A camera in a gimbal cage is held from below and steadied from above. This part joins the camera's top to the cage's upper bar.

Datum: the bar's axis, with y toward the camera and x forward.
- Bar: thin tube, 15 mm outside, not to be drilled. The part must slide along it and lock.
- Camera: flat top at y = 23 with a 1/4-20 thread, nominally 38 mm behind the bar.
- The camera moves fore and aft for balance: the thread can lie 28 to 56 mm behind the bar.
- The camera's screw should enter it by 4.5 mm; the screw is 9.5 mm long.
- Load: half of a 2.5 kg camera in a 3 g jolt, 37 N.
- Outdoor air. 40 a year.

The bar can't be drilled, so the shoe grips it with a split clamp. A 1 mm slit runs forward between two ears, and one M3 screw closes it. With the camera fully back, 37 N × 0.056 m = 2.1 N m tries to turn the shoe. At 1.6 kN in the screw, friction holds about 2 × 0.15 × 1,600 × 0.0075 = 3.6 N m.

From the clamp a platform runs rearward at the camera's height. It is 5 mm thick, so the 9.5 mm screw stands 4.5 mm proud. A slot 6.6 mm wide gives the 28 mm of travel. At its root the platform sees 37 × 45 / 100 = 17 MPa.

The shoe is 24 mm wide, enough for one clamp screw. The side profile is constant, so it is milled from 6061-T6 in that direction. The slit and slot follow in later set-ups.

The model, in OpenSCAD:

```openscad
// Top shoe.

$fn = 96;

CLEAR_M3 = 3.4;
CLEAR_TRIPOD = 6.6;  // 1/4-20
LEAD_IN = 0.4;
EAR_L = 10;
EAR_T = 6;
SLIT = 1;
EAR_SCREW = 5.5;
EAR_Y = EAR_T + SLIT / 2;
CAGE_D = 15;
CAGE_Z = 107;
CORNER_R = 11;
CAMERA_Z = 84;
SHOE_T = 5;
TOP_SHOE_W = 24;
SHOE_SLOT = [28, 56];  // the camera slides fore and aft to balance a lens or filters
SHOE_TOP = CAGE_Z - CAMERA_Z;
eps = 0.01;

function unit(v) = v / norm(v);
function xy(c) = [c[0], c[1]];

// Points of the arc of radius r that rounds corner p between its neighbours a and b.
function corner_arc(a, p, b, r) =
    let (
        u = unit(a - p),
        v = unit(b - p),
        half = acos(u * v) / 2,
        centre = p + unit(u + v) * r / sin(half),
        from = p + u * r / tan(half) - centre,
        start = atan2(from[1], from[0]),
        turn = sign(cross(p - a, b - p)) * (180 - 2 * half),
        steps = ceil($fn * abs(turn) / 360)
    )
    [for (i = [0 : steps])
        let (t = start + turn * i / steps)
        centre + r * [cos(t), sin(t)]];

// A face inside corners [x, y, radius].
module outline(corners) {
    n = len(corners);
    polygon([
        for (k = [0 : n - 1])
            each corner_arc(
                xy(corners[(k + n - 1) % n]),
                xy(corners[k]),
                xy(corners[(k + 1) % n]),
                corners[k][2]
            )
    ]);
}

// A through bore along z with a lead-in at each mouth.
module clamp_bore(d, low, high) {
    r = d / 2;
    mouth = r + LEAD_IN + eps;
    rotate_extrude()
        polygon([
            [0, low - eps],
            [mouth, low - eps],
            [r, low + LEAD_IN],
            [r, high - LEAD_IN],
            [mouth, high + eps],
            [0, high + eps]
        ]);
}

// The slit between the ears, and the hole of the screw that draws it shut from the -y side.
module pinch(r, m = 3) {
    translate([0, -SLIT / 2, -100])
        cube([r + EAR_L + eps, SLIT, 200]);
    translate([r + EAR_SCREW, 0, 0]) {
        rotate([90, 0, 0])
            cylinder(d = CLEAR_M3, h = EAR_T + SLIT);
        rotate([-90, 0, 0])
            cylinder(d = m, h = EAR_T + SLIT);
    }
}

module shoe_profile() {
    r = CORNER_R;
    top = SHOE_TOP;
    end = -SHOE_SLOT[1] - 8;
    outline([
        [-r, -r, r],
        [6, -r, 5],
        [r - 0.5, -EAR_Y, 6.5],
        [r + EAR_L, -EAR_Y, 2],
        [r + EAR_L, EAR_Y, 2],
        [r - 1, EAR_Y, 6.5],
        [r - 1, top, 1],
        [end, top, 1],
        [end, top - SHOE_T, 1],
        [-r, top - SHOE_T, 6.5]
    ]);
}

// For the 1/4-20 tripod screw; it lies on the platform.
module shoe_slot() {
    translate([0, SHOE_TOP + eps, 0])
        rotate([90, 0, 0])
            linear_extrude(SHOE_T + 2 * eps)
                hull()
                    for (x = SHOE_SLOT)
                        translate([-x, 0])
                            circle(d = CLEAR_TRIPOD);
}

width = TOP_SHOE_W;

difference() {
    linear_extrude(width, center = true)
        shoe_profile();
    clamp_bore(CAGE_D, -width / 2, width / 2);
    pinch(CORNER_R);
    shoe_slot();
}
```
